A small walking robot needs a carrier for its battery and air fittings, hung under the flat underside of its body; two are made a year, for dry indoor use. Taking the middle of that underside as datum, four M3 threads open downward at x ±34, y ±32 mm. The carrier holds a 58 x 31 x 17 mm, 42 g battery lengthwise along x, kept by a 10 mm wide strap and taken out by hand at one end, and a pressure sensor board seated 44 mm down on two M2 screws at x -27 and -17, y 5.5. Hoses of 3.2 mm reach the fittings from all sides and from below. Swinging legs leave a space 100 mm square, and the body's crouch limits the depth to 55 mm. If the legs go slack, the robot's whole 7.2 N rests on this part.

The carrier must be open on every side yet stand on the floor, so it is a box of posts and rails: 80 x 76 mm, 49 mm deep, with 2.4 mm walls and 7 mm corner posts. It is printed in PLA on its floor, with support only under the top rails and corner lugs.

The end windows are 62 x 38 mm, so the 31 x 17 mm battery slides out with room for fingers, and hoses enter anywhere. Two blocks lift the battery 15 mm off the floor, which leaves space for hoses below. The wider block has an 11 x 2.2 mm slot for the strap.

Lugs 5 mm thick in the upper corners take the M3 screws from below. Under each one, a 6.4 mm hole in the floor passes the screw head and the driver. Two 6 mm posts carry heat-set M2 inserts for the sensor. Two 50 x 13 mm openings in the floor let hoses in from below.

The part in build123d (millimetres):

```python
"""Cage. The middle of the body's underside is at x = y = 0, z = 89 (TUB_BOTTOM); z points up."""

from build123d import *

DOWN = (Align.CENTER, Align.CENTER, Align.MAX)
CUT = Mode.SUBTRACT
LEAD_IN = 0.4
M3_CLEAR = 3.4
INSERT_M2 = (3, 4)
TUB_BOTTOM = 89
CAGE_L, CAGE_W, CAGE_BOTTOM, CAGE_WALL, CAGE_FLOOR = 80, 76, 40, 2.4, 2
CAGE_POST, CAGE_RAIL, CAGE_WINDOW_R = 7, (6, 5), 3  # rails: bottom, top
CAGE_R, BEAD_R, BEAD_H = 1.5, 2.2, 4  # a bead at each lower corner
CAGE_SCREW = (34, 32)
CAGE_LUG = 10.5
CAGE_SCREW_WAY = 6.4
SADDLES, STRAP_SLOT = ((-10, 7), (19, 15)), (11, 2.2)  # each saddle's x and width
FLOOR_WINDOW = (50, 13, 25)  # length, width, y
BATTERY = (58, 31, 17)
BATTERY_Z = 57
TAPE_T = 0.2
STRAP_X = SADDLES[1][0]
STRAP_DROP = 3
TEE_ARM = 3.5
TEE_STEP = 22
TEE_Y = 25
SENSOR_AT = (-TEE_STEP, -TEE_Y + TEE_STEP - TEE_ARM)  # the root of its barb
SENSOR_HOLES = (5, 12)
SENSOR_Z = 45


def block(x, y, z, mode=Mode.ADD):
    """A box between two limits on each axis."""
    with Locations((sum(x) / 2, sum(y) / 2, sum(z) / 2)):
        Box(abs(x[1] - x[0]), abs(y[1] - y[0]), abs(z[1] - z[0]), mode=mode)


def about(half, middle=0):
    return middle - half, middle + half


def corners(x, y):
    return [(i * x, j * y) for i in (-1, 1) for j in (-1, 1)]


def turned(points):
    """The section of a round piece, as (radius, z)."""
    with BuildSketch(Plane.XZ) as section:
        Polygon(*points, align=None)
    return section.sketch


SENSOR_SCREWS = [(SENSOR_AT[0] + side * SENSOR_HOLES[0], SENSOR_AT[1] + SENSOR_HOLES[1]) for side in (-1, 1)]

floor, window = CAGE_BOTTOM + CAGE_FLOOR, (CAGE_BOTTOM + CAGE_RAIL[0], TUB_BOTTOM - CAGE_RAIL[1])
with BuildPart() as cage:
    with BuildSketch(Plane.XY.offset(CAGE_BOTTOM)):
        RectangleRounded(CAGE_L, CAGE_W, CAGE_R)
    extrude(amount=TUB_BOTTOM - CAGE_BOTTOM)
    with Locations(*[(x, y, CAGE_BOTTOM) for x, y in corners(CAGE_L / 2 - CAGE_R, CAGE_W / 2 - CAGE_R)]):
        add(revolve(turned([(0, 0), (BEAD_R - LEAD_IN, 0), (BEAD_R, LEAD_IN), (BEAD_R, BEAD_H / 2), (CAGE_R - LEAD_IN, BEAD_H), (0, BEAD_H)]), Axis.Z, mode=Mode.PRIVATE))
    block(about(CAGE_L / 2 - CAGE_WALL), about(CAGE_W / 2 - CAGE_WALL), (floor, TUB_BOTTOM), CUT)
    for x, y in corners(1, 1):  # corner lugs for the screws
        block((x * (CAGE_L / 2 - 1), x * (CAGE_L / 2 - CAGE_LUG)), (y * (CAGE_W / 2 - 1), y * (CAGE_W / 2 - CAGE_LUG)), (window[1], TUB_BOTTOM))
    for plane, length in ((Plane.XZ, CAGE_L), (Plane.YZ, CAGE_W)):
        with BuildSketch(plane):
            with Locations((0, sum(window) / 2)):
                RectangleRounded(length - 2 * CAGE_POST, window[1] - window[0], CAGE_WINDOW_R)
        extrude(amount=CAGE_L, both=True, mode=CUT)
    with Locations(*[(x, y, TUB_BOTTOM) for x, y in corners(*CAGE_SCREW)]):
        Hole(M3_CLEAR / 2, CAGE_RAIL[1])
    with BuildSketch(Plane.XY.offset(CAGE_BOTTOM)):
        with Locations(*corners(*CAGE_SCREW)):
            Circle(CAGE_SCREW_WAY / 2)
        with GridLocations(0, 2 * FLOOR_WINDOW[2], 1, 2):
            RectangleRounded(*FLOOR_WINDOW[:2], CAGE_WINDOW_R)
    extrude(amount=CAGE_FLOOR, mode=CUT)
    for (x, width), top in zip(SADDLES, (BATTERY_Z - TAPE_T, BATTERY_Z)):  # the battery's shelf; the pack slides in through the end window
        block(about(width / 2, x), about(BATTERY[1] / 2), (floor, top))
    block(about(STRAP_SLOT[0] / 2, STRAP_X), about(BATTERY[1] / 2), (BATTERY_Z - STRAP_DROP - STRAP_SLOT[1], BATTERY_Z - STRAP_DROP), CUT)
    with Locations(*[(x, y, SENSOR_Z) for x, y in SENSOR_SCREWS]):
        Cylinder(INSERT_M2[0], SENSOR_Z - floor, align=DOWN)
        Hole(INSERT_M2[0] / 2, SENSOR_Z - CAGE_BOTTOM)

result = cage.part
```
